Inside a drone's fuselage, between the battery bay and the belly, we need one carrier for two circuit boards and the battery plug. A technician must reach the boards' sockets from the battery side, through the carrier.

y is measured from the centre line, z is height. The shell has M2.5 threads at (±36, 128), (±42, 250) and (±42, 332). It leaves 78 of width at z = 116, 88 at z = 135 and 96 from z = 200 up, between z = 110 and 375.

The power board, 64 x 92, is centred at z = 208, with mounts at y = ±28, z = 166 and 250. The autopilot, 62 x 72, is centred at z = 322, with mounts at y = ±27, z = 290 and 354. All mounts are M2.5. The plug is 28 x 12 at z = 126, with M2.5 screws at y = ±18. Two foam pads, 16 x 7, press on the carrier at z = 249.5 and 358.

The boards weigh under 0.1 kg each; landings reach 3 g. 250 a year.

All the mounting points lie in one plane, so a flat plate does the job and no bend is needed. I cut it by laser from 1.2 mm aluminium 5052-H32. At 3 g the boards pull with less than 6 N, shared by six screws.

The plate is 246 mm long and up to 92 mm wide. Three large openings lie behind and between the boards, so fingers and plugs reach the sockets. They also bring the plate from about 68 g to 25 g. What remains is a frame with cross-bars at z = 250 and 290 and end strips, which carry most of the board mounts and the foam pads.

The plug has its own cut-out, 28.6 x 12.6 mm, with 0.3 mm all round. All screw holes are 2.9 mm, which takes up the tolerances of the shell.

Most corners of the plate and its large openings have 5 mm radii. The edges are brushed after cutting, because cables run past them.

The part in CadQuery (millimetres):

```python
"""Deck, drawn flat: x here is the brief's y, y here is its z, and the thickness rises toward the belly."""

import cadquery as cq


def symmetric(half):
    """The corners of an outline from those of its +y half."""
    return [*half, *((-a, b) for a, b in reversed(half))]


PLUG_Z = 126
PLUG_SIZE = (28, 12)
PLUG_SCREW_Y = 18
DECK_X, DECK = (-23.2, -22), [(38, 116), (42, 135), (43, 200), (46, 240), (46, 340), (42, 352), (34, 362)]
DECK_SCREWS = symmetric([(36, 128), (42, 250), (42, 332)])
POWER_Z, POWER_SIZE = 208, (64, 92)
AUTOPILOT_Z, AUTOPILOT_SIZE = 322, (62, 72)
BOARD_EDGE = 4  # from the boards' edges to their holes


def board_holes(size):
    return [(a * (size[0] / 2 - BOARD_EDGE), b * (size[1] / 2 - BOARD_EDGE)) for a in (1, -1) for b in (1, -1)]


STANDOFFS = [(a, POWER_Z + b) for a, b in board_holes(POWER_SIZE)]
GEL_MOUNTS = [(a, AUTOPILOT_Z + b) for a, b in board_holes(AUTOPILOT_SIZE)]
PLUG_SCREWS = symmetric([(PLUG_SCREW_Y, PLUG_Z)])
CLEAR = {2: 2.4, 2.5: 2.9, 3: 3.4}  # ISO 273, medium

DECK_HOLES = [*DECK_SCREWS, *STANDOFFS, *GEL_MOUNTS, *PLUG_SCREWS]
DECK_WINDOWS = [(146, 62, 18), (168, 47, 36), (208, 72, 73), (270, 76, 31), (323, 72, 56)]  # z, width, height
THICKNESS = DECK_X[1] - DECK_X[0]


def window(z, wide, high, radius):
    """A rounded rectangular opening through the deck."""
    return (
        cq.Workplane("XY", origin=(0, z, 0))
        .box(wide, high, THICKNESS, centered=(True, True, False))
        .edges("|Z")
        .fillet(radius)
    )


outline = cq.Sketch().polygon([*symmetric(DECK), DECK[0]]).vertices().fillet(5)
deck = cq.Workplane("XY").placeSketch(outline).extrude(THICKNESS)
for z, wide, high in DECK_WINDOWS:
    deck = deck.cut(window(z, wide, high, 5))
deck = deck.cut(window(PLUG_Z, PLUG_SIZE[0] + 0.6, PLUG_SIZE[1] + 0.6, 1))
deck = deck.faces(">Z").workplane(origin=(0, 0, 0)).pushPoints(DECK_HOLES).hole(CLEAR[2.5])

result = deck
```
